A rigid thumb swings on this axle in the palm of a prosthetic hand. Heights are from the floor of the thumb's notch. The thumb's hub is 16.2 mm high with a 4.85 mm bore, and the notch 16.8 mm.

The palm, in printed nylon, has a 4.8 mm bore that comes up from the wrist through the floor. Above the notch it goes on to 20.8 mm, where it steps down to 3.2 mm. A captive M3 lock nut, 4 mm high, lies 2 mm above that step. The wrist end is the only way in, for the part and for a tool, and the part should start about 6 mm below the floor.

40 N on the thumb's pad tilts the hub with up to 3.7 N m. The thumb is turned many times a day, in rain and sweat, and must come off for repair.

I turn it from ground 4.76 mm stainless bar, so the hub runs on the bar's own surface. The shank is 26.8 mm long: 6 mm of seat under the notch, the notch itself, and 4 mm above.

The seats' middles are 21.8 mm apart, so 3.7 N m puts 170 N on each, and the 40 N itself adds some 20 N. On the shorter one that is 190 / (4.76 × 4) = 10 MPa, light for nylon. Even if the whole moment entered at the hub's middle, the shank would see about 190 × 10.4 / 10.6 = 186 MPa.

The end steps down to an M3 thread, and the shoulder lands on the palm's step, so tightening never pinches the thumb. The threaded end is 7.5 mm long, which passes the nut at 2 to 6 mm and stands out beyond it. A relief 2.3 mm across and 1.5 mm long lets the thread run out clear of the shoulder. At the wrist end a slot 0.8 mm wide and 1.2 mm deep takes a screwdriver up the bore.

The model, in OpenSCAD:

```openscad
// Thumb axle. It is screwed up into its nut from the wrist's side, until its shoulder seats.
// The origin lies in its wrist end, 6 mm below the notch's floor; z points up to the thread.

$fn = 96;
eps = 0.01;

GAP = 0.3;  // round a printed part in its slot or pocket
PIN_D = 4.76;
SCREW_D = 3;
SCREW_PITCH = 0.5;
HUB_H = 16.2;
// its bearing lengths in the palm, and its screwdriver slot
AXLE_BELOW = 6;
AXLE_ABOVE = 4;
AXLE_SLOT_W = 0.8;
AXLE_SLOT_DEPTH = 1.2;
AXLE_THREAD_L = 7.5;
AXLE_RELIEF_D = 2.3;
AXLE_RELIEF_W = 1.5;
AXLE_CHAMFER = 0.2;
NOTCH_H = HUB_H + 2 * GAP;
AXLE_SHANK = AXLE_BELOW + NOTCH_H + AXLE_ABOVE;
AXLE_L = AXLE_SHANK + AXLE_THREAD_L;

r = SCREW_D / 2;
shank = PIN_D / 2;

module axle() {
    difference() {
        rotate_extrude()
            polygon([
                [0, 0],
                [shank - AXLE_CHAMFER, 0],
                [shank, AXLE_CHAMFER],
                [shank, AXLE_SHANK - AXLE_CHAMFER],
                [shank - AXLE_CHAMFER, AXLE_SHANK],
                [AXLE_RELIEF_D / 2, AXLE_SHANK],
                [AXLE_RELIEF_D / 2, AXLE_SHANK + AXLE_RELIEF_W],
                [r, AXLE_SHANK + AXLE_RELIEF_W],
                [r, AXLE_L - SCREW_PITCH],
                [r - SCREW_PITCH, AXLE_L],
                [0, AXLE_L]
            ]);
        translate([-AXLE_SLOT_W / 2, -(PIN_D + 1) / 2, -eps])
            cube([AXLE_SLOT_W, PIN_D + 1, AXLE_SLOT_DEPTH + eps]);
    }
}

axle();
```
